- Joins a toy robot's two forearms in front of its chest, and looks like hands gripping a hose.
- Datum: the chest's front face, the middle plane, and the forearms' centre height.
- Chest: four slots, 5.3 × 0.58 mm, at ±17 mm across and ±10 mm in height. Their inside can be reached until the body is closed.
- Forearms: hollow, 20 mm high, front face 10 mm ahead of the chest, edges rounded to 1.5 mm. They come in from both sides and end 20 mm from the middle.
- Hose: soft, 5 mm across, upright on the middle plane, 3.7 mm ahead of the chest. It must stay where it is put.
- It may have to carry the lifted toy, 1.44 N.
- Painted in one colour, used indoors.
- Yearly need: 50,000.

The forearms leave an open gap 40 mm wide, which a simple channel can bridge. It is bent from 0.24 mm DC01 in a progressive die and then painted.

The channel is 20 mm high inside with 1.5 mm corners, so it fits over the forearms' ends. At 46 mm long it laps each by 3 mm and hides their cut edges. Its back is open against the chest, so it needs only bends and no draw.

One 4.7 mm hole through top and bottom takes the 5 mm hose. The 0.3 mm of squeeze holds it without a clip. Four 5 mm tabs continue the top and bottom walls through the chest's slots, and are folded inside, where they do not show.

CAD program (CadQuery, mm):

```python
"""Hands. The front is toward -Y. The origin lies on the middle plane, 23.5 mm behind the chest's front face and 36 mm below the forearms' centre height."""

import math
import cadquery as cq

TIN = 0.24
TAB_LAP, TAB_TIP_R = 2.2, 1
TORSO_D = 47
TORSO_H = 75
ARM_EDGE_R = 1.5
FOREARM_Y = -33.5
FOREARM_Z, FOREARM_H = 36, 20
HANDS_W, HANDS_TAB_X, HANDS_TAB_W = 46, 17, 5
HOSE_D = 5
HOSE_Y = -27.2
HOSE_GRIP = 0.3


def tab(width, t=TIN, bend=TIN, lap=TAB_LAP):
    """The upper tab at +X: it leaves its piece along +Y and is folded toward -Z."""
    c = math.sqrt(0.5)
    r = bend + t
    return (
        cq.Workplane("YZ", origin=(HANDS_TAB_X, -TORSO_D / 2, FOREARM_Z + FOREARM_H / 2 - bend))
        .moveTo(0, r)
        .threePointArc((r * c, r * c), (r, 0))
        .lineTo(r, -lap)
        .lineTo(bend, -lap)
        .lineTo(bend, 0)
        .threePointArc((bend * c, bend * c), (0, bend))
        .close()
        .extrude(width / 2, both=True)
        .edges("|Y")
        .fillet(TAB_TIP_R)
    )


def block(front, height, edge_r):
    """A block from y = front back to the torso, with its front edges rounded."""
    return (
        cq.Workplane("XY", origin=(0, front, FOREARM_Z))
        .box(HANDS_W, -TORSO_D / 2 - front, height, centered=(True, False, True))
        .edges("|X and <Y")
        .fillet(edge_r)
    )


tabs = (
    tab(HANDS_TAB_W)
    .mirror("YZ", union=True)
    .mirror("XY", (0, 0, FOREARM_Z), union=True)
)
hose = cq.Workplane("XY").center(0, HOSE_Y).circle((HOSE_D - HOSE_GRIP) / 2).extrude(TORSO_H)

hands = (
    block(FOREARM_Y - TIN, FOREARM_H + 2 * TIN, ARM_EDGE_R + TIN)
    .cut(block(FOREARM_Y, FOREARM_H, ARM_EDGE_R))
    .cut(hose)
    .union(tabs)
)

result = hands
```
